Design the floor stand of a palletizing robot, 1,000 a year, for a room that is hosed down; it must fit a 950 mm square and take 28 kN·m of overturning and 12 kN·m of twist. Measured from the floor and the upright turning axis, it carries a reducer, whose 486 mm case turns above 236 mm, by a 380 mm face at 216 mm height, with sixteen M16 threads facing down on a 310 mm circle, and a pressed 100 mm cable tube on the axis from 186 mm up; it also closes the reducer's oil room from below. Behind, centred 354 mm from the axis, a stop block 60 mm long with a 25 mm buffer at each end slides 62 mm each way on a floor at 236 mm, under a cover at 290 mm, while a dog sweeps a 307 mm radius above 234 mm; a cable box bolts to a face 385 mm behind the axis, its 160 by 80 mm cable entry centred at 108 mm.

The stand is a hollow cone with a tower behind it, so it is a cored sand casting. Ductile iron suits the bolted, shock-loaded joints. The cone's wall is about 16 mm at the sides and, with its buttresses, 29 mm in front and behind; it spreads from the reducer to feet 830 mm across.

Eight M24 anchors stand 437 mm from the axis. At 28 kN·m the hardest loaded takes 28 × 0.437 / 0.764 = 16 kN. The casting bears on four milled corner pads, relieved by 10 mm between them, so it does not rock on an uneven middle.

The reducer sits 8 mm deep in its register on a 29 mm floor, bolted from inside the cone. A 200 mm sump, 9 mm deeper, collects the oil and drains sideways through a long drilling.

The tower's track and sill are milled from above, and its front leaves the dog free. The track lies 12 mm below the sill and is walled in all round, so without a way out wash water would stand in it round the stop block. An 8 mm drain hole through each end of the tower lets it out, centred at 239 mm height so that its underside lies 1 mm below the floor. A cast port in the rear passes the cables. Four windows open the sides.

CAD program (FreeCAD, mm):

```python
"""Base frame."""

import math
import FreeCAD as App
import Part
from FreeCAD import Vector

STOCK = 3  # on machined faces of castings
DRAFT = 2
DOWEL_D = 10
DOWEL_LENGTH = 20
PITCH = {3: 0.5, 4: 0.7, 5: 0.8, 6: 1, 8: 1.25, 10: 1.5, 12: 1.75, 16: 2, 20: 2.5, 24: 3}
CLEAR = {3: 3.4, 4: 4.5, 5: 5.5, 6: 6.6, 8: 9, 10: 11, 12: 13.5, 16: 17.5, 20: 22, 24: 25}
X, Y, Z = Vector(1, 0, 0), Vector(0, 1, 0), Vector(0, 0, 1)


def holes(at, spots, d, depth, tap=0, spot=None, ream=False, fine=0):
    """Like holes drilled into a face. tap: the thread's depth; spot: diameter and height of a spot face or counterbore above it."""
    pitch = fine or PITCH.get(d)
    drill = round(d - pitch, 2) if tap else d - 0.25 if ream else d
    full = tap or (depth - 1 if ream else depth)
    line = [(0, -depth - 0.3 * drill), (drill / 2, -depth), (drill / 2, -full), (d / 2, -full), (d / 2, 0)]
    if spot:
        line += [(spot[0] / 2, 0), (spot[0] / 2, spot[1])]
    cutter = turned(line)
    return [cutter.transformed((at * App.Placement(Vector(x, y, 0), App.Rotation())).toMatrix()) for x, y in spots]


def seat(at, d, height=STOCK + 1):
    """A machined round floor and the wall above it."""
    return [rod(at, d, height)]


def pocket(at, circles, height=STOCK + 1):
    """A milled floor whose outline runs round circles."""
    return [pad(at, circles, height)]


def face(normal, x=0, y=0, z=0):
    """A work plane through a point."""
    x_dir = X if abs(normal.x) < 1e-9 else Z.cross(normal) * math.copysign(1, normal.x)
    return App.Placement(Vector(x, y, z), App.Rotation(x_dir, normal.cross(x_dir), normal, "ZXY"))


def polar(radius, angle, x=0, y=0):
    return x + radius * math.cos(math.radians(angle)), y + radius * math.sin(math.radians(angle))


def circle_of(pcd, count, start=0):
    return [polar(pcd / 2, start + 360 * k / count) for k in range(count)]


def grid(a, b, x=0, y=0):
    return [(x + a / 2, y - b / 2), (x + a / 2, y + b / 2), (x - a / 2, y + b / 2), (x - a / 2, y - b / 2)]


def oblong(a, b, r, x=0, y=0):
    return [(*p, r) for p in grid(a - 2 * r, b - 2 * r, x, y)]


CENTRE = [(0, 0)]


def tapped(at, spots, size, thread, **more):
    return holes(at, spots, size, thread + 2 * PITCH[size], thread, **more)


def cleared(at, spots, size, thickness, **more):
    return holes(at, spots, CLEAR[size], thickness + 1, **more)


def dowel_holes(at, spots, depth=DOWEL_LENGTH / 2 + 2):
    return holes(at, spots, DOWEL_D, depth, ream=True)


def earth_hole(at, spot=16):
    """The bare seat of a protective conductor's ring."""
    return tapped(at, CENTRE, 6, 13, spot=(spot, 4))


# A cycloidal unit. The case's flange stands on z = 0, the carrier's face is at z = output.
R1_CARRIER, R1_OUTPUT = 380, 135
R1_CARRIER_SCREW, R1_CARRIER_SPOTS = 16, circle_of(310, 16, 11.25)
BUFFER_H = 25
BASE_SIDE, FOOT_R, FOOT_SPAN, FOOT_TOP, FOOT_RELIEF = 830, 60, 255, 30, 10
FOOT_OUT = BASE_SIDE / 2 - FOOT_R
ANCHORS = [polar(math.hypot(FOOT_OUT, FOOT_SPAN), quarter + way * math.degrees(math.atan2(FOOT_SPAN, FOOT_OUT))) for quarter in (0, 90, 180, 270) for way in (-1, 1)]
COLUMN_FOOT = 351
BASE_SEAT = COLUMN_FOOT - R1_OUTPUT
BASE_TOP, BASE_CEILING = BASE_SEAT + 8, 186
BASE_CONE = [(358, FOOT_TOP - 4), (236, 196), (205, 200), (203, BASE_TOP)]
BASE_ROOM = [(345, -8), (340, 24), (222, BASE_CEILING)]
FORK_WINDOW = [(176, 108, 12), (226, 108, 12), (194, 162, 12), (148, 162, 12)]
TOWER_BACK, TOWER_FRONT, TOWER_WIDTH, TOWER_TOP = -385, -324, 290, 290
STOP_X, STOP_WIDTH, STOP_TRAVEL, STOP_FLOOR, STOP_SILL = -354, 60, 62, 236, 248  # the dragged stop that lets the robot turn past 180 degrees each way
CABLE_TUBE_D = 100
SUMP_Z = BASE_SEAT - 9
PORT_Z, PORT = 102, (176, 112)  # the cables' way in
BOX_SCREWS = grid(208, 130, 0, -125)
SIDES = (1, -1)


def tangents(circles):
    """Start, end and outward angle of each straight of an outline that runs anticlockwise round circles (x, y, radius)."""
    runs = []
    for (ax, ay, ar), (bx, by, br) in zip(circles, [*circles[1:], circles[0]]):
        way = math.atan2(by - ay, bx - ax) + math.asin((ar - br) / math.hypot(bx - ax, by - ay))
        out = math.degrees(way) - 90
        runs.append((polar(ar, out, ax, ay), polar(br, out, bx, by), out))
    return runs


def belt(circles, z=0):
    """The wire of such an outline."""
    runs = tangents(circles)
    edges = []
    for (a, b, out), (_, _, following), (x, y, r) in zip(runs, [*runs[1:], runs[0]], [*circles[1:], circles[0]]):
        edges.append(Part.LineSegment(Vector(*a, z), Vector(*b, z)).toShape())
        edges.append(Part.makeCircle(r, Vector(x, y, z), Z, out, out + (following - out) % 360))
    return Part.Wire(edges)


def pad(at, circles, height, taper=0, edge=0):
    """An outline extruded from a plane, with draft and a rounded top edge."""
    if taper:
        inset = height * math.tan(math.radians(taper))
        top = [(x, y, r - inset) for x, y, r in circles]
        block = Part.makeLoft([belt(circles), belt(top, height)], True, True)
    else:
        block = Part.Face(belt(circles)).extrude(Vector(0, 0, height))
    if edge:
        block = block.makeFillet(edge, [e for e in block.Edges if abs(e.CenterOfMass.z - height) < 1e-4])
    return block.transformed(at.toMatrix())


def turned(outside, blends=None):
    """A solid of revolution inside a (radius, z) line; blends: radii of the corners that are rounded, by point."""
    blends = blends or {}
    corners = list(dict.fromkeys([*outside, (0, outside[-1][1]), (0, outside[0][1])]))
    points = [Vector(r, 0, z) for r, z in corners]
    edges = []
    last = points[0]
    for k in range(1, len(points)):
        point = points[k]
        radius = blends.get(corners[k])
        if radius:
            u = (points[k - 1] - point).normalize()
            v = (points[(k + 1) % len(points)] - point).normalize()
            half = u.getAngle(v) / 2
            start = point + u * (radius / math.tan(half))
            end = point + v * (radius / math.tan(half))
            middle = point + (u + v).normalize() * (radius / math.sin(half) - radius)
            edges.append(Part.LineSegment(last, start).toShape())
            edges.append(Part.Arc(start, middle, end).toShape())
            last = end
        else:
            edges.append(Part.LineSegment(last, point).toShape())
            last = point
    edges.append(Part.LineSegment(last, points[0]).toShape())
    return Part.Face(Part.Wire(edges)).revolve(Vector(0, 0, 0), Z, 360)


def boss(at, d, height, taper=DRAFT):
    """A round boss with draft."""
    return Part.makeCone(d / 2, d / 2 - height * math.tan(math.radians(taper)), height).transformed(at.toMatrix())


def rod(at, d, length):
    return Part.makeCylinder(d / 2, length).transformed(at.toMatrix())


def base_feet():
    return [[(*ANCHORS[k - 1], FOOT_R - 2), (*ANCHORS[k], FOOT_R - 2)] for k in range(0, 8, 2)]


BASE_CUTS = {
    "seat": seat(face(Z, z=BASE_SEAT), R1_CARRIER, 12),
    "tube": seat(face(Z, z=BASE_CEILING - 1), CABLE_TUBE_D, 32),
    "sump": seat(face(Z, z=SUMP_Z), 200, BASE_SEAT + STOCK - SUMP_Z),
    "tower": pocket(face(Z, STOP_X, 0, TOWER_TOP), oblong(84, TOWER_WIDTH + 20, 12)),
    "sill": pocket(face(Z, STOP_X + 17, 0, STOP_SILL), oblong(66, 2 * (STOP_TRAVEL + BUFFER_H) + STOP_WIDTH, 7), TOWER_TOP - STOP_SILL),
    "track": pocket(face(Z, STOP_X, 0, STOP_FLOOR), oblong(32, 2 * (STOP_TRAVEL + BUFFER_H) + STOP_WIDTH - 4, 11), TOWER_TOP - STOP_FLOOR),
    # they let wash water out of the track, from 1 mm below its floor
    **{f"track drain {k}": holes(face(Y * side, STOP_X, side * (TOWER_WIDTH / 2 + 6), STOP_FLOOR + 3), CENTRE, 8, 38) for k, side in enumerate(SIDES)},
    "cover": tapped(face(Z, STOP_X, 0, TOWER_TOP), grid(36, TOWER_WIDTH - 28), 8, 16),
    "dowels": dowel_holes(face(Z, STOP_X, 0, TOWER_TOP), circle_of(TOWER_WIDTH - 28, 2, 90), 16),
    "anchors": cleared(face(Z, z=FOOT_TOP - 2), ANCHORS, 24, FOOT_TOP, spot=(50, 4)),
    "carrier": cleared(face(-Z, z=BASE_CEILING + 1), R1_CARRIER_SPOTS, R1_CARRIER_SCREW, 33, spot=(28, 4)),
    "box": tapped(face(-X, TOWER_BACK), BOX_SCREWS, 8, 16),
    "sump plug": holes(face(-Y, 0, -207, SUMP_Z), CENTRE, 10, 110, 16, fine=1),
    "earth": earth_hole(face(-Z, -95, -70, BASE_CEILING + 1), 28),
}
BASE_CUTS.update({f"foot {k}": pocket(face(-Z), [(x, y, r + 6) for x, y, r in foot]) for k, foot in enumerate(base_feet())})


def base_outside():
    cone = [(r + 16, z - 1) for r, z in BASE_CONE[:2]]
    buttresses = turned(cone, {cone[1]: 24})
    gap = [(x, z, 10) for x, z in ((205, 0), (80, 215), (-80, 215), (-205, 0))]
    buttresses = buttresses.cut(pad(face(-Y, y=420), gap, 840))

    base = pad(face(Z, z=FOOT_RELIEF), [(*p, FOOT_R) for p in ANCHORS], FOOT_TOP - FOOT_RELIEF, DRAFT, 5)
    parts = [pad(face(-Z, z=FOOT_RELIEF), foot, FOOT_RELIEF + STOCK, DRAFT) for foot in base_feet()]
    parts += [
        turned(BASE_CONE, {BASE_CONE[1]: 24, BASE_CONE[2]: 6}),
        buttresses,
        pad(face(Z, STOP_X, 0, FOOT_TOP - 2), oblong(TOWER_FRONT - TOWER_BACK + 17, TOWER_WIDTH + 12, 18), TOWER_TOP + STOCK - FOOT_TOP + 2, 1.3),
        pad(face(Z, -275, 0, FOOT_TOP - 2), oblong(150, PORT[0] + 44, 18), 172, DRAFT, 10),
    ]
    for part in parts:
        base = base.fuse(part).removeSplitter()
    return base


def base_room():
    room = [
        turned(BASE_ROOM, {BASE_ROOM[2]: 20}),
        rod(face(Z, z=BASE_CEILING - 5), CABLE_TUBE_D - 8, 50),
        boss(face(Z, z=BASE_SEAT + STOCK), R1_CARRIER - 2 * STOCK, 20, taper=-DRAFT),
    ]
    for side in SIDES:
        window = [(side * x, z, r) for x, z, r in FORK_WINDOW][::side]
        room.append(pad(face(-Y, y=380), window, 260))
        room.append(pad(face(-Y, y=-120), window, 260))
    room.append(pad(face(X, TOWER_BACK - 20, 0, PORT_Z), oblong(*PORT, 14), 210))
    width, height = TOWER_WIDTH + 16, TOWER_TOP - FOOT_TOP
    room.append(Part.makeBox(12, width, height, Vector(TOWER_BACK - 12, -width / 2, TOWER_TOP + STOCK - height)))
    return room


base = base_outside()
base = base.cut(base_room()).removeSplitter()
base = base.cut([cutter for cutters in BASE_CUTS.values() for cutter in cutters]).removeSplitter()

result = base
Part.show(result)
```
